Needed: the padding between a patient's big toe and a springy metal clip that moves the toe up and down for hours a day after surgery.

- The clip is a strip 22 mm wide, bent round the toe's tip to an inside radius of 11.09 mm. Its two legs are 40 mm long and stand open by 27°.
- Two screw heads, 6 mm across and 0.8 high, lie on the lower leg's inside, 10.5 mm behind the bend's centre and 6 mm either side of the middle.
- A strap 25 mm wide presses clip and toe together, centred 27.5 mm behind the bend's centre. The toe is pushed with up to 56 N.
- The toe may be swollen and bandaged, up to 29 mm thick at the strap.
- No metal edge may touch the skin.
- The padding is replaced between patients; 200 a year for new devices.

The skin needs a soft face over the strip, its edges and the two screw heads. Flat foam does this with no mould: a strip is laser cut, bent into the clip and glued, and it can be peeled off for the next patient.

The foam is 3 mm thick, which leaves 2.2 mm over the screw heads. At the strap it still leaves room for a toe about 29 mm thick, just the 29 asked. The 56 N, spread over the strap's 25 mm and the strip's 22, presses with about 0.1 N/mm². That would squash a soft open-cell foam flat, and the toe would then bear on hard metal. The liner is therefore cut from closed-cell polyethylene foam of about 45 kg/m³, which gives by less than half under that pressure and keeps over 1.5 mm between toe and strip.

The liner is 24 mm wide, so it stands 1 mm past the metal on each side. Its lower leg is 41 mm long and runs 1 mm past the clip's end. The upper leg is 46 mm and runs 6 mm past, which covers the free end of the strip above the toe.

CAD program (CadQuery, mm):

```python
"""Toe liner, of closed-cell polyethylene foam, about 45 kg/m³."""

import math

import cadquery as cq

CLIP_R = 12
CLIP_T = 0.91
CLIP_GAPE = 27  # between the legs
LINER_T, LINER_W, LINER_LEGS = 3, 24, (41, 46)  # lower and upper leg


def polar(radius, angle):
    """The point at a radius and an angle in degrees."""
    a = math.radians(angle)
    return radius * math.cos(a), radius * math.sin(a)


def hairpin(radius, thickness, lower, upper):
    """A C round the toe's tip, by its outer radius and its two legs."""
    inner = radius - thickness
    return (
        cq.Workplane("XY")
        .moveTo(-lower, -radius)
        .lineTo(0, -radius)
        .threePointArc(polar(radius, -CLIP_GAPE / 2), polar(radius, 90 - CLIP_GAPE))
        .polarLine(upper, 180 - CLIP_GAPE)
        .polarLine(thickness, 270 - CLIP_GAPE)
        .polarLine(upper, -CLIP_GAPE)
        .threePointArc(polar(inner, -CLIP_GAPE / 2), (0, -inner))
        .lineTo(-lower, -inner)
        .close()
    )


result = hairpin(CLIP_R - CLIP_T, LINER_T, *LINER_LEGS).extrude(LINER_W / 2, both=True)
```
